This piece keeps a rail car from tipping, and is also what meets the buffers at the track's ends. One sits beside each of four wheels, so 240 a year.

Measure up from the rail's foot and sideways from its web. The rail is 134 mm high. Its web is 13 mm thick and its head 68 mm wide; the head's underside rises from 95 mm at the web to 104 mm at the edge. The foot meets the web at 24 mm. The car moves 2 mm sideways and rolls on from the rail's end.

It goes between two mild steel plates 152.4 mm apart, whose lower edges are at 164 mm. It must lie 145 to 175 mm from the axle; the wheel flange reaches 140 mm. A 50 mm buffer meets it at 59.5 mm up and 38 mm sideways, with up to 4.8 kN. Should the car lift, it holds 10 kN. It runs in flux dust.

A flat plate across the rail can do both jobs: two jaws reach under the head, and the outer face of one meets the buffer. I cut it by laser from 19 mm S235, 152.4 mm wide to fit between the plates. It reaches from 34 to 240 mm up, which leaves 76 mm of weld height on each side.

The opening round the head is 80 x 52 mm, 6 mm clear on each side. Below it a 28 mm slot clears the web by 7.5 mm a side. The jaws catch after about 7 mm of lift.

The buffer governs. Each leg beside the head is 36 mm wide, and 4.8 kN acts 75 mm below the start of the opening's upper corner: 358 N m on 2,190 mm³ is about 165 MPa. The buffer also pushes 20 mm inside the leg's middle, and this twist adds about 30 MPa of shear. Together they make about 173 MPa, and S235 of this thickness yields at 225 MPa. If one jaw takes the whole 10 kN of lift, its leg sees about 120 MPa.

CAD program (CadQuery, mm):

```python
"""Rail hook. Its jaws reach under the rail's head, and one of them meets the buffer.

It is drawn lying flat: y is up from the rail's foot, and x is sideways from the middle of the web.
"""

import cadquery as cq

PLATE_19 = 19.05
FRAME_W = 152.4  # the car's beam, as wide as the gap between the two plates
HOOK_LOW = 34
HOOK_HIGH = 240
HOOK_NECK = 28
HOOK_ROOM = (80, 52)
HOOK_JAW = 90

room = (
    cq.Workplane("XY", origin=(0, HOOK_JAW, 0))
    .box(*HOOK_ROOM, PLATE_19, centered=(True, False, False))
    .edges("|Z")
    .fillet(8)
)

hook = (
    cq.Workplane("XY", origin=(0, HOOK_LOW, 0))
    .box(FRAME_W, HOOK_HIGH - HOOK_LOW, PLATE_19, centered=(True, False, False))
    .cut(
        cq.Workplane("XY", origin=(0, HOOK_LOW, 0))
        .rect(HOOK_NECK, 2 * (HOOK_JAW - HOOK_LOW))
        .extrude(PLATE_19)
    )
    .cut(room)
)

result = hook
```
